The parcel gripper on each flank of a drone has a housing that is open outboard, and this piece shuts it and backs up the claw's closing spring. Take the claw's shaft as datum, with x outboard, y along the shaft and z up. The housing's mouth lies at x 20.5 and spans y ±32 and z −12 to 29.5, with a 1.5 mm wall; its two end walls have 2.4 mm holes along y at x 16, z 14. The spring, 7 mm outside with 0.6 mm wire, presses outward at y 0, z −11 with up to 6 N when the claw is open, and the claw then swings out to about x 14. It sits outdoors in rain, and 400 a year are required.

Six newtons of spring force and weather are all that this piece bears, yet the spring's leverage asks for a plate 3 mm thick. The spring pushes 25 mm below the line of the two screws, and the plate levers on the housing's upper rim, 15 mm above that line. With E = 1650 MPa and I = 70 × 3³/12 = 158 mm⁴, it bends out at the spring by 6 × 25² × (25 + 15)/(3 × 1650 × 158) = 0.19 mm, its bow between the blocks not counted, and its overlap covers so small a gap at the foot. A plate of 1.5 mm would bend eight times as much, 1.5 mm, and the joint would gape. The plate overlaps the housing's mouth all round, by 2 mm or more at the sides and 8 mm below, so that water runs off outside the joint. Only along the top does its edge, 1.5 mm above the housing's flat roof, hold some water against the joint; what seeps in drains through the claw's slot in the housing's floor. The sides slope, 66 mm apart at the foot and 80 mm at the top, with 8 mm corners and a chamfered outer edge.

Two blocks on the back fit inside the housing's end walls with 0.1 mm of play. Each has a 1.7 mm pilot in line with the wall's hole, for a small thread-forming screw from the side. The screws thus take the spring's push across their shanks, with the lever 6 × (25 + 15)/15 = 16 N between them, and the face stays free of holes.

A tapered peg 3 mm long, 5.4 mm at its foot, enters the spring's 5.8 mm bore and keeps it in place as the claw swings.

PA12 powder printing makes plate, blocks and peg together; the outside is smoothed and painted.

CAD program (build123d, mm):

```python
"""Gripper cover. The grey shield; x = 0 is the face that lies on the housing."""

from build123d import *

LOW = (Align.CENTER, Align.CENTER, Align.MIN)
SMALL_PILOT = 1.7
SKIN = 1.5
SPRING_DROP = 11
CASE_OUT = 20.5
CASE_HALF = 32
SHIELD_TOP, SHIELD_LOW, SHIELD_HALVES, SHIELD_T = 31, -20, (40, 33), 3  # thick enough that the spring doesn't bend the foot open
SHIELD_SCREW = (16, 14)
TO_RIGHT = Rot(0, -90, 0)
TO_FRONT = Rot(90, 0, 0)

top, low = SHIELD_HALVES
with BuildPart() as cover:
    with BuildSketch(Plane.YZ) as shield:
        Polygon((-low, SHIELD_LOW), (low, SHIELD_LOW), (top, SHIELD_TOP), (-top, SHIELD_TOP), align=None)
        fillet(shield.vertices(), 8)
    extrude(amount=SHIELD_T)
    chamfer(cover.faces().sort_by(Axis.X)[-1].edges(), 1)
    for s in (1, -1):
        with Locations((0, s * (CASE_HALF - SKIN - 3.1), SHIELD_SCREW[1])):
            Box(8, 6, 7, align=(Align.MAX, Align.CENTER, Align.CENTER))
    with Locations(Pos(SHIELD_SCREW[0] - CASE_OUT, 0, SHIELD_SCREW[1]) * TO_FRONT):
        Hole(SMALL_PILOT / 2)
    with Locations(Pos(0, 0, -SPRING_DROP) * TO_RIGHT):
        Cone(2.7, 2.2, 3, align=LOW)  # seat of the closing spring

result = cover.part
```
